Carries the force of an air piston out to a 5 kg load. All positions run from the face where the piston seats, forward positive.

- Piston: bore 10 H7, 7 mm thick where clamped, held from behind by an M10 x 1 nut 10 mm high, at 35 N m. An O-ring 8 x 1 must seal inside that bore. Nothing may reach beyond -18.4 mm.
- Bush: fitted bore 15.99 to 16.06 mm. A 16 mm lip seal and wiper run on the same surface.
- Front cap: its outer face is at +105.7 mm with the rod in. The shoulder for the load then stands 7.5 mm outside it.
- Load: M12 x 1.25 male thread, 24 mm long, with a 13 mm spanner to hold the rod.
- Forces: 1,963 N push, 49 N sideways at the tip, and up to 8 kN pull at the end stop.
- Quantity: 20,000 a year, various lengths.

A seal needs a hard, smooth, rust-free surface, so I take tempered 420 stainless ground bar, turn both ends and finish-grind to 15.95 mm h6. That leaves 0.04 to 0.12 mm of play in the bush.

The shoulder for the load comes at 105.7 + 7.5 = 113.2 mm. The last 6 mm before it is reduced to 15.4 mm and carries the spanner flats, so their edges lie below the sliding surface. With its ramp, this nose ends 0.5 mm outside the cap when the rod is in.

The thread relief at the tip is 10.4 mm across with 0.6 mm radii, because the end stops load it both ways: 8,000/85 = 94 MPa, plus 49 × 24/110 = 11 MPa of bending.

Behind the shoulder, a 9.98 mm seat centres the piston, with a groove for the O-ring. The stub is 17.5 mm long, enough for 7 mm of piston, the nut and half a millimetre over. Its smallest section, the 8.5 mm groove floor, carries about 17.5 kN/57 mm² = 308 MPa from tightening, and at most 25.5/57 = 450 MPa at an end stop.

The model, in build123d:

```python
"""Piston rod. The piston's shoulder lies on z = 0 and the threaded tip points to +z."""

import math
from build123d import *

STROKE = 85
TRAVEL = STROKE + 0.2  # with the buffers' give at working pressure, keeps the stroke within +1/-0
EDGE = 0.3
LEAD_ANGLE = 30
LEAD_SLOPE = math.tan(math.radians(LEAD_ANGLE))
CAP_T = 14.5
SPIGOT_L = 2
CAP_L = CAP_T + SPIGOT_L
BUFFER_T = 4
WEB = 7  # clamped between the rod's shoulder and the nut
ROD_D = 16
ROD_GROUND_D = ROD_D - 0.05  # h6; 0.04 to 0.12 of play in the fitted bush
SHOULDER_OUT = 7.5
ROD_L = SHOULDER_OUT + CAP_L + TRAVEL + BUFFER_T
NOSE_D, NOSE_L = 15.4, 6
NOSE_RAMP = 1
FLATS_AF, FLATS_L = 13, 4
TIP_D = 12
TIP_L = 24
TIP_RELIEF_D, TIP_RELIEF_L = 10.4, 3
TIP_RELIEF_R = 0.6  # DIN 76's radius for this pitch
TIP_POINT = 0.9
STUB_D = 10
STUB_L = 17.5
STUB_SEAT_D = STUB_D - 0.02  # js7, in the piston's H7 bore
STUB_RELIEF_D, STUB_RELIEF_L, STUB_RELIEF_R = 8.6, 1.5, 0.5
STUB_RAMP = (STUB_SEAT_D - STUB_RELIEF_D) / 2 / LEAD_SLOPE
STUB_SEAT_L = WEB - STUB_RELIEF_L - STUB_RAMP
ROD_GROOVE_D, ROD_GROOVE_W, ROD_GROOVE_AT = 8.5, 1.5, 2.75
STUB_POINT = 0.7


def half_section(*points, plane=Plane.XZ):
    """The closed outline through (radius, height) points that a round feature is revolved from."""
    with BuildSketch(plane) as section:
        with BuildLine():
            Polyline(*points, close=True)
        make_face()
    return section.sketch


r, tip = ROD_GROUND_D / 2, ROD_L + TIP_L
with BuildPart() as rod:
    revolve(half_section((0, -STUB_L), (STUB_D / 2 - STUB_POINT, -STUB_L), (STUB_D / 2, STUB_POINT - STUB_L), (STUB_D / 2, -WEB),
                         (STUB_RELIEF_D / 2, -WEB), (STUB_RELIEF_D / 2, STUB_RELIEF_L - WEB), (STUB_SEAT_D / 2, -STUB_SEAT_L), (STUB_SEAT_D / 2, 0),
                         (r - EDGE, 0), (r, EDGE), (r, ROD_L - NOSE_L - NOSE_RAMP), (NOSE_D / 2, ROD_L - NOSE_L), (NOSE_D / 2, ROD_L - EDGE), (NOSE_D / 2 - EDGE, ROD_L),
                         (TIP_RELIEF_D / 2, ROD_L), (TIP_RELIEF_D / 2, ROD_L + TIP_RELIEF_L), (TIP_D / 2, ROD_L + TIP_RELIEF_L + TIP_POINT),
                         (TIP_D / 2, tip - TIP_POINT), (TIP_D / 2 - TIP_POINT, tip), (0, tip)), Axis.Z)
    fillet(rod.edges().filter_by(GeomType.CIRCLE).filter_by(lambda edge: math.isclose(edge.radius, STUB_RELIEF_D / 2) and edge.arc_center.Z > STUB_POINT - STUB_L), STUB_RELIEF_R)
    fillet(rod.edges().filter_by(GeomType.CIRCLE).filter_by(lambda edge: math.isclose(edge.radius, TIP_RELIEF_D / 2)), TIP_RELIEF_R)
    # Groove for the O-ring that parts the two chambers
    with BuildSketch(Plane.XZ):
        with Locations((ROD_GROOVE_D / 2, -ROD_GROOVE_AT)):
            Rectangle(STUB_D - ROD_GROOVE_D, ROD_GROOVE_W, align=(Align.MIN, Align.CENTER))
    revolve(axis=Axis.Z, mode=Mode.SUBTRACT)
    # Spanner flats
    with BuildSketch(Plane.XY.offset(ROD_L)):
        with PolarLocations(FLATS_AF / 2, 2, start_angle=90):
            Rectangle(ROD_D, ROD_D, align=(Align.MIN, Align.CENTER))
    extrude(amount=-FLATS_L, mode=Mode.SUBTRACT)

result = rod.part
```
